We need 800 a year of a small strap that holds a speed controller's seat down on the arm of a spraying quadcopter.

The arm is a carbon tube, 50 mm in diameter; its axis is the datum, with z up. The seat lies over the upper half. At each strap it ends in two columns, 11 wide, whose lower faces are at z 0.5. Each column has a 3.4 pilot hole for a 4.2 thread-forming screw, 32.5 to either side of the axis, open from below.

Two straps share the load: controller, seat and leads weigh about 0.4 kg, so at 2.1 g there are some 4 N on each. What matters more is that the grip stops the seat from creeping or turning on the tube under rotor vibration. Rain and detergent reach it.

The load is only 4 N, so grip decides the shape. I make the strap a half band that wraps the lower half of the tube, with an ear on each side. PA12 is tough enough to draw round the tube, and printing needs no mould.

The band is 11 wide, to match the columns, and 3.5 thick, bored to the tube's 50. The ears are 7.5 thick, stiffer than the band, so that they stay flat under the screw heads. Their 4.5 holes clear the 4.2 screws, which bite only in the columns above.

The upper faces stop 0.5 below the centre plane. With the columns 0.5 above it, a 1 mm gap remains, and the screws' pull goes into the tube instead of closing two faces on each other.

The model, in CadQuery:

```python
"""Controller strap."""

import cadquery as cq

CLEAR = {3: 3.4, 4: 4.5, 5: 5.5, 6: 6.6}  # clearance holes
TUBE_D = 50
STRAP_W = 11
STRAP_D = 57
STRAP_SCREW_V = 32.5
STRAP_EAR = 8

ears = (
    cq.Workplane("XY", origin=(0, 0, -STRAP_EAR))
    .slot2D(2 * STRAP_SCREW_V + STRAP_W, STRAP_W, 90)
    .extrude(STRAP_EAR)
)
upper_half = (
    cq.Workplane("XY", origin=(0, 0, -0.5))
    .rect(2 * STRAP_D, 2 * STRAP_D)
    .extrude(STRAP_D)
)
tube = cq.Workplane("YZ").circle(TUBE_D / 2).extrude(STRAP_W, both=True)
screws = (
    cq.Workplane("XY")
    .rarray(1, 2 * STRAP_SCREW_V, 1, 2)
    .circle(CLEAR[4] / 2)
    .extrude(-STRAP_EAR)
)

strap = (
    cq.Workplane("YZ")
    .circle(STRAP_D / 2)
    .extrude(STRAP_W / 2, both=True)
    .union(ears)
    .cut(upper_half)
    .cut(tube)
    .cut(screws)
)

result = strap
```
